Each wheel of a small tracked robot turns on a fixed stub that stands out from a 2 mm side plate, where a 3.2 mm hole, or a slot of that width, is ready for it. From the plate's outer face, the wheel's middle must lie at 27.6 mm. The wheel brings two ball bearings with a 4 mm bore and inner rings 5.2 mm across, 22.2 mm over their outer faces. It must spin freely, and come off with hand tools. The worst load is 34 N on one wheel, at a sill's edge, with 15 N sideways at the floor, 28.7 mm below the axis. The track's outer edge is 48.6 mm from the plate, and nothing may stand beyond it. The robot runs indoors, in dust. The yearly need is 10,000.

I turn it from 8 mm hexagon bar, so the hexagon stays as the place for a spanner while the screws at both ends are tightened. 303 stainless cuts freely and needs no coating on the bearing fit.

The hexagon is 16.5 mm long, which puts the wheel's middle at 27.6 mm. It tapers to a 5 mm shoulder that touches only the bearing's 5.2 mm inner ring. The journal is 3.98 mm, a slip fit. At the shoulder, 34 N x 11.1 mm plus 15 N x 28.7 mm gives 130 MPa.

The total length of 39.1 mm leaves 0.4 mm of end play over the bearings, so the retaining screw tightens on the axle and not on the wheel. The root is tapped M3, 7 mm deep, for a screw through the plate; the tip is tapped M2, 4.8 mm deep. The 7.6 mm foot sits flat on the plate.

The model, in CadQuery:

```python
"""Axle."""

import math

import cadquery as cq

M2_CORE = 1.6
M3_CORE = 2.5
DISC_T = 2
WHEEL_GAP = 17
BEARING_BORE = 4
FLANGE_T = 0.6
AXLE_AF, AXLE_SHOULDER, END_PLAY = 8, 16.5, 0.4  # a spanner holds the hexagon while the screws are tightened
JOURNAL_D = BEARING_BORE - 0.02  # slips into the inner rings
WHEEL_W = WHEEL_GAP + 2 * DISC_T
AXLE_L = AXLE_SHOULDER + WHEEL_W + 2 * FLANGE_T + END_PLAY
END_CHAMFER, AXLE_FOOT_D, SHOULDER_D = 0.3, 7.6, 5  # the shoulder meets the inner ring only
AXLE_ROOT_THREAD = 7
AXLE_TIP_THREAD = 4.8
TAP_ROOM = 2

turned = (
    cq.Workplane("XZ")
    .polyline([
        (0, 0),
        (AXLE_FOOT_D / 2, 0),
        (AXLE_AF, AXLE_AF - AXLE_FOOT_D / 2),
        (AXLE_AF, AXLE_SHOULDER - AXLE_AF + SHOULDER_D / 2),
        (SHOULDER_D / 2, AXLE_SHOULDER),
        (0, AXLE_SHOULDER),
    ])
    .close()
    .revolve(360, (0, 0), (0, 1))
)

journal = (
    cq.Workplane("XY")
    .circle(JOURNAL_D / 2)
    .extrude(AXLE_L)
    .faces(">Z")
    .edges()
    .chamfer(END_CHAMFER)
)

axle = (
    cq.Workplane("XY")
    .polygon(6, AXLE_AF / math.cos(math.pi / 6))
    .extrude(AXLE_SHOULDER)
    .intersect(turned)
    .union(journal)
    .faces("<Z")
    .workplane(origin=(0, 0, 0))
    .cboreHole(M3_CORE, 3, AXLE_ROOT_THREAD, AXLE_ROOT_THREAD + TAP_ROOM)
    .faces(">Z")
    .workplane(origin=(0, 0, AXLE_L))
    .cboreHole(M2_CORE, 2, AXLE_TIP_THREAD, AXLE_TIP_THREAD + TAP_ROOM)
)

result = axle
```
